We need the face side of a toy robot's head. The datum is the ear axis, on the plane where front and back halves meet.

Inside and behind: a black eye mask, 43 × 24, its front face 20 forward, with holes on the centre line 9 above and below the axis. Rings of LEDs, radius 5.6, shine through it at 12 either side.

At the ears: Ø10 stems turn on the axis, each with a Ø13 flange whose outer face is 29.2 out. A child may pull an ear with 90 N.

Below: the neck turns by hand in a fixed plate, 30 to 31.5 under the axis, with a Ø17.3 hole. Five thin leads come up through it. A rubber ring round the neck, 1.5 thick and squeezed to 1.2 between plate and head, keeps the head where it is turned.

Outside: a visor swings about the ear axis. Its inside has a radius of 31.2 at the centre and is 33.2 out at the ears. Only a chin may reach past it, through a central gap in its lower edge, 43 wide narrowing to 30.

100,000 a year.

The visor sets the outer size. I keep the skin 1.1 mm inside it, with a radius of 30.1 at the centre, and make the head an ABS half shell with a 2 mm wall.

Ears and neck both have their axes in the joint plane, so each bearing is half a round in this piece. The ear holes are Ø10.3. The Ø13 flange overlaps the wall by 49 mm² all round, so a 90 N pull gives 1.8 MPa once both halves are closed.

The neck is a Ø17 tube with a Ø24 flange, 2 mm thick, that sits 0.15 mm under the fixed plate: the head turns but can't be lifted out. Its Ø13 bore takes the leads. The head's underside, 28.8 below the axis, is drawn 1.2 mm over the plate, but the rubber ring lifts the head by the flange's 0.15 mm of play and so is squeezed only to 1.35. Before the moulds are made, the flange must rise by 0.15 mm on both halves of the head, to 31.5 below the axis. It then bears on the plate, and the ring stays at 1.2.

The eye openings start at Ø17 and taper forward, which frames the whole LED ring. Two bosses end 20 mm forward and carry the mask. Three more, one at the crown and two at the jaw, take screws from behind. The chin is cored from inside, and the core follows it 2 mm inside its outline, up to 16.6 mm below the axis. A core that stopped 20 mm below the axis would leave the 5.5 mm above it solid, nearly 6 mm thick on a 2 mm wall, and the face would sink there. The model below doesn't have the flange's change yet: its flange still sits 0.15 mm under the plate.

The part in CadQuery (millimetres):

```python
"""Head front. X across, Y up from the ears' axis, Z forward from the joint; EAR_Z, NECK_Z and DECK are heights above the floor."""

from math import radians, tan
import cadquery as cq

WALL = 2
DRAFT = 1.5
RIB_DRAFT = 0.6
PLAY = 0.15  # a side, in moulded bearings and seats
REACH = 45
PILOT_D = 2.1
BOSS_D = 5.3
SPIGOT = 1.2
PILOT_DEPTH = 22
EAR_Z = 318
NECK_Z = 289.2
HELMET = [(35, 0), (34.5, 10), (33, 18), (29.5, 24), (22, 29.5), (12, 32.3), (0, 33)]  # x, radius
HEAD_INSET = 2.9
JAW_R, JAW_TOP = (27, 27.6), -14  # at the neck, under the visor
CHIN = [(-28.4, 10, 4.3, 30.5), (-23.5, 8, 3.6, 33), (-14.5, 3.6, 2, 30.5)]  # height, half width at its root, at its front, front
CHIN_CORE = [(-26.3, 7.9, 3.2, 29.3), (-23.4, 6.5, 2.4, 30.8), (-16.5, 2.9, 0.9, 29)]  # the same for its core, which leaves a wall of 2
EAR_STEM = 10
NECK_D = 17
NECK_FLANGE = 24
DECK = (286.5, 288)
HEAD_SCREWS = [(0, 20.5), (-18, -20.5), (18, -20.5)]
EYE_X = 12
EYE_D = 17
FACE_SCREWS = [(0, -9), (0, 9)]
MASK_Z = (18.4, 20)


def slope(angle):
    return tan(radians(angle))


def grown(points, by):
    """An anticlockwise polygon with its sides moved out."""
    ahead, out = [*points[1:], points[0]], []
    normals = [cq.Vector(q[1] - p[1], p[0] - q[0], 0).normalized() for p, q in zip(points, ahead)]
    for p, a, b in zip(points, [normals[-1], *normals], normals):
        shift = (a + b) * (by / (1 + a.dot(b)))
        out.append((p[0] + shift.x, p[1] + shift.y))
    return out


def post(x, y, d, z0, z1, draft):
    """A round of diameter d at z0, carried up to z1; it grows on the way by the draft."""
    high = z1 - z0
    cone = cq.Solid.makeCone(d / 2, d / 2 + high * slope(draft), high)
    return cq.Workplane(obj=cone.moved(cq.Plane((x, y, z0), (0.6, 0.8, 0), (0, 0, 1)).location))


def turned(profile, axis):
    """A profile of (radius, place along the axis), revolved about X or Y."""
    plane = {"X": "XZ", "Y": "YZ"}[axis]
    return cq.Workplane(plane).polyline([(along, -r) for r, along in profile]).close().revolve(360, (0, 0), (1, 0))


def rod(d, start, end, axis):
    return turned([(0, start), (d / 2, start), (d / 2, end), (0, end)], axis)


def tube(x, y, d, bore, z0, deep=REACH):
    """A hollow post that hangs from the inside of a shell down to z0."""
    return post(x, y, d, z0, REACH, RIB_DRAFT).cut(post(x, y, bore, z0 - 0.01, min(z0 + deep, REACH + 1), -RIB_DRAFT))


def band(y0, y1, draft=0.8):
    """The room between two faces square to Y, which lean together as they rise."""
    z0, z1 = -1, 32
    lean = (z1 - z0) * slope(draft)
    return (
        cq.Workplane("YZ")
        .polyline([(y0, z0), (y1, z0), (y1 - lean, z1), (y0 + lean, z1)])
        .close()
        .extrude(60, both=True)
    )


def bosses(places, z0=-1.0):
    """Bosses for tapping screws."""
    return [tube(x, y, BOSS_D, PILOT_D, z0, PILOT_DEPTH) for x, y in places]


def spigots(places):
    """The ends of the bosses, which stand out of the parting and set the two halves to each other."""
    return (
        cq.Workplane("XY")
        .pushPoints(places)
        .circle(BOSS_D / 2 - 0.15)
        .circle(PILOT_D / 2 + 0.1)
        .extrude(-SPIGOT)
        .faces("<Z")
        .edges(cq.selectors.RadiusNthSelector(1))
        .chamfer(0.3)
    )


def helmet(inset):
    """The barrel about the ears' axis that visor and head share."""
    outline = [(HELMET[0][0] + 0.5, -10), *HELMET[1:], *[(-x, r) for x, r in HELMET[-2:0:-1]], (-HELMET[0][0] - 0.5, -10)]
    p = [(x, -r) for x, r in grown(outline, -inset)[:7]]
    flipped = [(-x, z) for x, z in reversed(p[1:5])]
    end = HELMET[0][0] - inset
    return (
        cq.Workplane("XZ")
        .moveTo(end, 0)
        .lineTo(*p[1])
        .spline(p[2:5], includeCurrent=True)
        .threePointArc(p[6], flipped[0])
        .spline(flipped[1:], includeCurrent=True)
        .lineTo(-end, 0)
        .close()
        .revolve(360, (0, 0), (1, 0))
    )


def head_skin(inset):
    foot = NECK_Z - EAR_Z
    jaw = turned([(0, foot - 1), (JAW_R[0] - inset, foot - 1), (JAW_R[1] - inset, JAW_TOP - inset / 2), (20 - inset, JAW_TOP + 3), (0, JAW_TOP + 3)], "Y")
    return helmet(HEAD_INSET + inset).union(jaw).intersect(band(foot + inset, 40))


def neck():
    flange = DECK[0] - PLAY - EAR_Z
    collar = rod(NECK_FLANGE, flange - 3, flange + 1, "Y").intersect(band(flange - WALL, flange))
    return rod(NECK_D, flange - 1, NECK_Z - EAR_Z + 1, "Y").union(collar)


def chin(outline=CHIN, base=JAW_R[0] - 2.3):
    wires = []
    for lean, (y, root, half, front) in zip((1, 0, -1), outline):
        y_front = y + lean * slope(DRAFT) * (front - base)
        wires.append(cq.Wire.makePolygon([(-root, y, base), (-half, y_front, front), (half, y_front, front), (root, y, base)], close=True))
    return cq.Workplane(obj=cq.Solid.makeLoft(wires, True))


def chin_pocket():
    """It follows the chin from inside, so that no thick lump sinks on the face."""
    return chin(CHIN_CORE, JAW_R[0] - 2.3 - WALL)


cavity = head_skin(WALL)
for boss in [*bosses(HEAD_SCREWS), *bosses(FACE_SCREWS, MASK_Z[1])]:
    cavity = cavity.cut(boss)

above = cq.Workplane("XY").box(200, 200, 100, centered=(True, True, False))

shell = (
    head_skin(0)
    .union(chin())
    .union(neck())
    .intersect(above)
    .cut(cavity)
    .cut(rod(NECK_D - 2 * WALL, DECK[0] - EAR_Z - 5, -20, "Y"))
    .cut(rod(EAR_STEM + 2 * PLAY, -40, 40, "X"))
    .cut(chin_pocket())
)
for x in (-EYE_X, EYE_X):
    shell = shell.cut(post(x, 0, EYE_D, MASK_Z[1] - 6, 32, -1))

result = shell.union(spigots(HEAD_SCREWS))
```
